The conveyor of a bag sealer rests on two arms that reach forward from two columns. Design the bracket between arm and column, one pattern for left and right. The datum is the column's outer front corner, at the bracket's mid-height.

- Column: 52 mm wide, 104 mm deep, 3 mm stainless 304, with an outside corner radius of 7 mm.
- Its outer side has 9 mm holes 22 and 82 mm behind the corner, in rows 50 mm apart. The conveyor is set higher or lower by changing rows.
- Arm: stainless tube 50 x 50 mm with 3 mm walls, square to the column's front. Its middle lies 26 mm inward from the corner and 30 mm below the datum.
- Worst load on one bracket: 1,250 N downward, 267 mm in front of the column's middle, when a person leans on the loading table.
- Wiped daily with a damp cloth.
- 1,200 a year.

The column's holes are in its side, but the arm meets its front. An angle folded round the corner joins the two: 4 mm stainless 304, laser-cut, with one bend, 110 mm high.

- The front leg gives the arm a seat to be welded to. The seat is flat up to 5 mm from the corner. The arm's outer wall, 1 to 4 mm from the corner, stands over the bend, so the weld there must fill a gap of up to 0.9 mm. The leg lies on the column, so the arm's lower edge pushes against the column when loaded.
- The side leg covers the column's full depth of 104 mm and has four 9 mm holes, 60 mm apart front to back and 50 mm in height. With M8 bolts it fits any two neighbouring rows.
- The load's moment and weight put about 2.4 kN on the worst bolt. In the hole that is 2,400 / (8 x 4) = 75 N/mm².
- The bend's inside radius is 5 mm, less than the column's 7, so both legs lie flat.
- The holes are symmetrical about mid-height, so the same piece, turned over, serves the other column.

The part in CadQuery (millimetres):

```python
"""Saddle. An angle round the column's outer front corner, which is x = y = 0."""

import cadquery as cq

CLEAR = {3: 3.4, 4: 4.5, 5: 5.5, 6: 6.6, 8: 9}  # ISO 273 clearance holes
COLUMN_D = 104
COLUMN_ROWS = 60
ROW_PITCH = 50
SADDLE_T, SADDLE_R, SADDLE_W, SADDLE_H = 4, 5, 55, 110

# The section of bent sheet; SADDLE_R is the inside radius
saddle = (
    cq.Workplane("XY")
    .moveTo(-SADDLE_W, -SADDLE_T)
    .lineTo(-SADDLE_R, -SADDLE_T)
    .tangentArcPoint((SADDLE_T, SADDLE_R), relative=False)
    .lineTo(SADDLE_T, COLUMN_D)
    .lineTo(0, COLUMN_D)
    .lineTo(0, SADDLE_R)
    .tangentArcPoint((-SADDLE_R, 0), relative=False)
    .lineTo(-SADDLE_W, 0)
    .close()
    .extrude(SADDLE_H / 2, both=True)
)

holes = (
    cq.Workplane("YZ", origin=(0, COLUMN_D / 2, 0))
    .rarray(COLUMN_ROWS, ROW_PITCH, 2, 2)
    .circle(CLEAR[8] / 2)
    .extrude(SADDLE_T)
)

result = saddle.cut(holes)
```
